The side walls of a pool robot's hull have slots in which the handle's pivot bolt can be shifted. From inside, each slot must be closed against the pump's suction of about 3 kPa, and the bolt must not drop into the hull while its hand nut is off. Some slots have no bolt but need closing too.

Datum: the flat back of the slot's insert, and the slot's centre.
- The bolt's domed head lies on that back. It is 14.2 mm across and 3.6 mm high, and travels 19 mm each way.
- Two 2.9 mm screws come through from outside, 39 mm each side of the centre, and stand out 7.2 mm.
- The hull's roof lies 11 mm above the centreline in the middle, 10 mm above it at 22 mm to the side and 6.7 mm at 44 mm.

The same screws hold the insert to the wall, and their only threads are in this part. When the robot is lifted, each handle pivot takes 190 N upward, up to 8.2 mm outside the insert's bearing in the wall. The insert then tips on its lower edge, 8 mm below the screws, and pulls on them. Quantity: 12,000 a year, for chlorinated water.

One shallow lid does both jobs: it covers the slot and leaves a closed channel for the bolt's head. ABS is enough: suction puts only about 4 N on it, and a lift pulls hardest on the screw nearer the bolt, at the end of the bolt's travel: with at most 190 × 8.2 / 8 × (39 + 19) / 78 = 145 N. Over the 4.9 mm of full thread behind the screw's tip that is 3.2 MPa in shear, and ABS bears over 20 MPa. Injection moulding makes channel and screw bosses together.

The channel is 55 × 14.8 mm and 4 mm deep. The head needs 38 + 14.2 = 52.2 mm of length, so it reaches both ends of its travel, but with 0.4 mm of depth to spare it cannot leave the slot. The floor behind it is 2 mm thick.

A 3 mm flange, 88 mm long and 18.4 mm high, lies flat on the insert. It narrows to 10 mm at the screws, which keeps it under the falling roof. There, two 7 mm bosses stand 11 mm deep. Their blind holes are 9.5 mm deep for screws that enter 7.2 mm, so no water passes along the threads into the hull.

The model, in FreeCAD:

```python
"""Slot cap."""

import math
import FreeCAD as App
import Part
from FreeCAD import Vector

WALL = 3
DRAFT = 1
PILOT = {2.9: 2.3, 3.5: 2.8, 4.2: 3.4}  # cored holes for thread-forming screws
SLOT_L, SLOT_H, SLOT_SCREW_Y = 56, 15, 39  # the pivot's slot, in both side walls


def slope(height, draft=DRAFT):
    return abs(height) * math.tan(math.radians(draft))


def peg(d, z0, z1, at=(0, 0), draft=DRAFT):
    """A round that is d across at z0 and narrows toward z1; a negative draft widens it."""
    return Part.makeCone(d / 2, d / 2 - slope(z1 - z0, draft), abs(z1 - z0), Vector(*at, z0), Vector(0, 0, z1 - z0))


def pilot(screw, z0, z1, at=(0, 0)):
    """The cored hole for a thread-forming screw, from its mouth at z0."""
    return peg(PILOT[screw], z0, z1, at, 0.55)


def oblong(w, l, r, z):
    """A rectangle with round corners, as a wire at height z."""
    x, y = w / 2 - r, l / 2 - r
    corners = []
    for cx, cy, start in [(x, y, 0), (-x, y, 90), (-x, -y, 180), (x, -y, 270)]:
        angles = [math.radians(start + a) for a in (0, 45, 90)]
        corners.append([Vector(cx + r * math.cos(a), cy + r * math.sin(a), z) for a in angles])
    edges = []
    for i, points in enumerate(corners):
        edges.append(Part.Arc(*points).toShape())
        edges.append(Part.LineSegment(points[2], corners[(i + 1) % 4][0]).toShape())
    return Part.Wire(edges)


def pad(w, l, z0, z1, r):
    """A block with round corners, w by l at z0, that narrows toward z1."""
    t = slope(z1 - z0)
    return Part.makeLoft([oblong(w, l, r, z0), oblong(w - 2 * t, l - 2 * t, r - t, z1)], True, True)


def slot(w, l, z):
    """A slot with full round ends, w by l overall, as a wire at height z."""
    r = l / 2
    x = w / 2 - r
    return Part.Wire([
        Part.LineSegment(Vector(-x, -r, z), Vector(x, -r, z)).toShape(),
        Part.Arc(Vector(x, -r, z), Vector(x + r, 0, z), Vector(x, r, z)).toShape(),
        Part.LineSegment(Vector(x, r, z), Vector(-x, r, z)).toShape(),
        Part.Arc(Vector(-x, r, z), Vector(-x - r, 0, z), Vector(-x, -r, z)).toShape(),
    ])


def slot_pad(w, l, z0, z1):
    """A block with full round ends, w by l at z0, that narrows toward z1."""
    t = slope(z1 - z0)
    return Part.makeLoft([slot(w, l, z0), slot(w - 2 * t, l - 2 * t, z1)], True, True)


SLOT_CAP_T = 6
SLOT_BOSS = 11
BOLT_HEAD_D = 14.2
BOLT_HEAD_H = 3.6
SLOT_SCREWS = [(s * SLOT_SCREW_Y, 0) for s in (-1, 1)]


def slot_plate(rim):
    middle = slot_pad(SLOT_L + 6, SLOT_H + 2 * rim, 0, -WALL)
    ears = slot_pad(2 * SLOT_SCREW_Y + 10, 10, 0, -WALL)
    return middle.fuse(ears).removeSplitter()


def slot_cap_hollows():
    return [pad(SLOT_L - 1, BOLT_HEAD_D + 0.6, 0, -BOLT_HEAD_H - 0.4, r=BOLT_HEAD_D / 2), *[pilot(2.9, 0, 1.5 - SLOT_BOSS, at) for at in SLOT_SCREWS]]


def make_slot_cap():
    """It shuts the slot against the pump's suction and keeps the bolt's neck in it"""
    cap = slot_plate(1.7)
    cap = cap.fuse(pad(SLOT_L + 3, SLOT_H + 3, -1, -SLOT_CAP_T, r=SLOT_H / 2 + 1))
    cap = cap.fuse([peg(7, 0, -SLOT_BOSS, at) for at in SLOT_SCREWS]).removeSplitter()
    return cap.cut(slot_cap_hollows()).removeSplitter()


result = make_slot_cap()
Part.show(result)
```
